On a bench instrument for laboratories, a 7 mm thick plate is lined up by hand and then held down at four points, without tools. At each point an M4 stud stands 7 mm above the plate, in a 6.5 mm hole that lets the plate shift 1.25 mm any way from centre. Design the nut that clamps it finger-tight in any of these positions and can be gripped with gloves on; solvent may splash it, and 160 are needed a year.

The nut has to cover the hole wherever the plate ends up. Shifted fully, the hole's edge lies 3.25 + 1.25 = 4.5 mm from the stud's axis. A 10 mm neck reaches 5 mm and still bears all round, so no loose washer is needed.

The grip is a 12 mm head, 3 mm high, to be knurled. The neck lifts it 6 mm off the plate, where fingertips get under its rim. The top edge has a 0.5 mm chamfer.

At 9 mm the nut is taller than the stud, so no thread end stands out to catch a glove. The M4 thread goes right through, which is easier to tap and to clean than a blind one.

It is turned from brass C360 bar, which cuts freely and does not seize on a steel stud, and then nickel plated against the solvents.

CAD program (CadQuery, mm):

```python
"""Knurled nut."""

import cadquery as cq

EDGE = 0.5
NUT_D, NUT_HEAD, NUT_NECK, NUT_H = 12, 3, 10, 9

result = (
    cq.Workplane("XY")
    .circle(NUT_NECK / 2)
    .extrude(NUT_H - NUT_HEAD)
    .faces(">Z")
    .workplane()
    .circle(NUT_D / 2)
    .extrude(NUT_HEAD)
    .faces(">Z")
    .edges()
    .chamfer(EDGE)
    .faces(">Z")
    .workplane()
    .hole(4)
)
```
